Piston rod for the single cylinder that shuts and opens a demolition grapple.

- Datum: the piston's face toward the closed end. The piston is 40 mm long, with an M42 x 2 thread over the first 29 mm and a 45 mm seat behind it. Oil must not leak through the seat.
- The gland's seals run on 60 mm. When retracted, the gland's outer face is at 296 mm.
- The pin at the far end is at 356.4 mm, across the rod. Its bushing is 70 mm outside and 88 mm long, with a 4 mm dust seal at each end. The fork is 100 mm wide inside.
- A grease nipple, M10 x 1, feeds the bushing.
- Forces at 300 bar: 236 kN push, 151 kN pull. Stroke 185 mm; 644 mm between the cylinder's pins when extended.
- Grit, rain, knocks. 120 a year.

Rod and eye are one piece, so no weld or thread lies in the path of the 236 kN push. The blank is flame cut from thick C45 plate, which at 120 a year avoids a forging die. It is then turned, and the eye is faced and bored.

The eye is 96 mm wide, 2 mm clear of the fork on each side, with a 48 mm radius round the 70 mm seat. The nipple enters from its far end, along the rod's axis.

At the piston, a shoulder takes the push and the thread takes the pull. The weakest section is the 39 mm undercut behind the thread: 151,000 / 1,195 = 126 MPa. An O-ring groove in the seat stops the leak. Even taken as 60 mm over the full 644 mm, the strut's slenderness is only 644 / 15 = 43, too stocky for Euler's formula: it yields first. At about 300 MPa for normalised C45 that is 300 x 2,827 = 848 kN, 3.6 times the push.

The shank is ground and hard chromed to 298 mm, just past the gland, and then flares to 66 mm into the eye.

CAD program (FreeCAD, mm):

```python
"""Rod. Rod and eye are one piece."""

from math import acos, atan2, cos, degrees, dist, hypot, radians, sin
import FreeCAD as App
import Part
from FreeCAD import Vector


def polar(radius, angle, centre=(0, 0)):
    return (centre[0] + radius * cos(radians(angle)), centre[1] + radius * sin(radians(angle)))


PIVOT_X, PIVOT_Z = 300, 446         # jaw pivots
CRANK, CRANK_OPEN = 94, 138         # radius and angle of the rod's crank on the right jaw
ANCHOR, ANCHOR_OPEN = 76, 167       # and of the barrel's crank on the left
UPPER_PIN, BARREL_PIN = polar(CRANK, CRANK_OPEN), polar(ANCHOR, ANCHOR_OPEN)
ROD_PIN = (PIVOT_X + UPPER_PIN[0], PIVOT_Z + UPPER_PIN[1])
ANCHOR_PIN = (-PIVOT_X - BARREL_PIN[0], PIVOT_Z + BARREL_PIN[1])
RETRACTED = dist(ANCHOR_PIN, ROD_PIN)
NIPPLE = 10
LEAD = 1                            # lead-in chamfer
EYE_BORE = 60
BUSH_WALL = 5
EYE_SEAT = EYE_BORE + 2 * BUSH_WALL
EYE_W = 96
EYE_R = 48
EYE_NECK = 52
ROD_D = 60
CAP_END = 94
CAP_SPIGOT = 5
RESERVE = 3                         # the lugs meet their stops with the piston this far from the cap
PISTON_AT = CAP_END + CAP_SPIGOT + RESERVE
PISTON_L = 40
PISTON_THREAD = 42
PISTON_SEAT = 45
ROD_EYE, ROD_NECK_W, ROD_FLARE = RETRACTED - PISTON_AT, 76, (66, 6)
ROD_L = ROD_EYE - EYE_NECK
ROD_RING = (33, 4, 40.2)


def section(*points):
    """A half section (diameter, z) to revolve about Z."""
    corners = [Vector(d / 2, 0, z) for d, z in points]
    return Part.Face(Part.makePolygon(corners + corners[:1]))


def groove(d, root, start, width):
    return [(d, start), (root, start), (root, start + width), (d, start + width)]


def ends(d, length, lead=LEAD, start=0):
    """A round face with both its ends chamfered; a bore takes a negative lead."""
    return [(d - 2 * lead, start), (d, start + abs(lead)), (d, start + length - abs(lead)), (d - 2 * lead, start + length)]


UP, DOWN = Vector(0, 0, 1), Vector(0, 0, -1)


def eye_bore(z):
    """The room of a bush's seat across a cylinder's end."""
    room = section((0, 0), *ends(EYE_SEAT, EYE_W, -LEAD), (0, EYE_W)).revolve(Vector(), UP, 360)
    room.Placement = App.Placement(Vector(0, EYE_W / 2, z), App.Rotation(Vector(1, 0, 0), 90))
    return room


PISTON_NUT = 29
ROD_START = 2
ROD_OUTSIDE = [*ends(PISTON_THREAD, 0, 1.5, ROD_START)[:2], (PISTON_THREAD, PISTON_NUT - 2), (PISTON_THREAD - 3, PISTON_NUT - 2), (PISTON_THREAD - 3, PISTON_NUT + 2),
               (PISTON_SEAT - 0.05, PISTON_NUT + 2), *groove(PISTON_SEAT - 0.05, ROD_RING[2], *ROD_RING[:2]), (PISTON_SEAT - 0.05, PISTON_L),
               (ROD_D - 3, PISTON_L), (ROD_D, PISTON_L + 4), (ROD_D, ROD_L - ROD_FLARE[1]), (ROD_FLARE[0], ROD_L)]
ROD_NIPPLE = (Vector(0, 0, ROD_EYE + EYE_R), DOWN)


def rod_eye_outline():
    """The eye's round and the flanks that run from it to the neck, on the eye's -y side."""
    half = ROD_NECK_W / 2
    tangent = degrees(atan2(-EYE_NECK, half) + acos(EYE_R / hypot(half, EYE_NECK)))
    x, z = polar(EYE_R, tangent, (0, ROD_EYE))
    y = -EYE_W / 2
    right, left = Vector(x, y, z), Vector(-x, y, z)
    neck_right, neck_left = Vector(half, y, ROD_L), Vector(-half, y, ROD_L)
    return Part.Face(Part.Wire([
        Part.LineSegment(neck_left, neck_right).toShape(),
        Part.LineSegment(neck_right, right).toShape(),
        Part.Arc(right, Vector(0, y, ROD_EYE + EYE_R), left).toShape(),
        Part.LineSegment(left, neck_left).toShape(),
    ]))


rod = section((0, ROD_START), *ROD_OUTSIDE, (0, ROD_L)).revolve(Vector(), UP, 360)
rod = rod.fuse(rod_eye_outline().extrude(Vector(0, EYE_W, 0))).removeSplitter()
rod = rod.cut(eye_bore(ROD_EYE))
rod = rod.cut(Part.makeCylinder(NIPPLE / 2, EYE_R, *ROD_NIPPLE))

result = rod
Part.show(result)
```
